- Job: carries a rubber buffer that stops a travelling hoist at the end of its overhead rail. One stands on each side of the rail's web, at both ends.
- Web: 8 mm thick, with two holes for M16 bolts, 60 mm apart in height. The same bolts pass through the opposite stop.
- Buffer: 70 mm across, 50 mm long, M12 stud. Its axis runs along the rail, 120 mm out from the web's face and midway in height between the two bolts.
- Two 10 mm gusset plates are welded on, one above and one below.
- Room: the rail's lower flange lies 75 mm below the buffer's axis, and the lower gusset must fit in too.
- Load: 5.6 t arriving at 0.33 m/s on two buffers that give 25 mm, so about 12 kN each.
- Outdoors, wet. 48 a year.

The stop needs one face on the web and one square to the rail, which is what a rolled angle offers. I saw 160 × 100 × 12 angle in S235 to 120 mm and drill three holes.

The 100 mm leg lies on the web. Its two 17.5 mm holes stand 42 mm from the buffer's seat, which leaves 30 mm to the other leg for a spanner. The 160 mm leg reaches past the buffer's axis at 120 mm and has a 13.5 mm hole for the stud.

Alone, that leg would bend too far: 12,000 × 108 / (120 × 12² / 6) = 450 MPa. The gussets on the two sawn ends carry the load instead, so these ends are plain and square.

At 120 mm high the piece reaches 60 mm below the buffer's axis. With the 10 mm gusset that leaves 5 mm over the flange.

The model, in build123d:

```python
"""End stop."""

from build123d import *

CLEAR = {5: 5.5, 6: 6.6, 8: 9, 10: 11, 12: 13.5, 16: 17.5, 36: 37}
STOP_ANGLE, STOP_HEIGHT = (160, 100, 12), 120
STOP_BOLTS = [(42, 30), (42, 90)]
STOP_BUFFER_AT = 120


def outline(corners):
    with BuildSketch() as sketch:
        with BuildLine():
            Polyline([corner[:2] for corner in corners], close=True)
        make_face()
        for x, y, *radius in corners:
            if radius:
                fillet(sketch.vertices().sort_by_distance((x, y, 0))[0], radius[0])
    return sketch.sketch


def angle_section(width, height, wall):
    return outline([(0, 0), (width, 0), (width, wall), (wall, wall), (wall, height), (0, height)])


with BuildPart() as piece:
    extrude(angle_section(*STOP_ANGLE), STOP_HEIGHT)
    with Locations(Plane.YZ), Locations(*STOP_BOLTS):
        Hole(CLEAR[16] / 2)
    with Locations(Plane.XZ), Locations((STOP_BUFFER_AT, STOP_HEIGHT / 2)):
        Hole(CLEAR[12] / 2)

result = piece.part
```
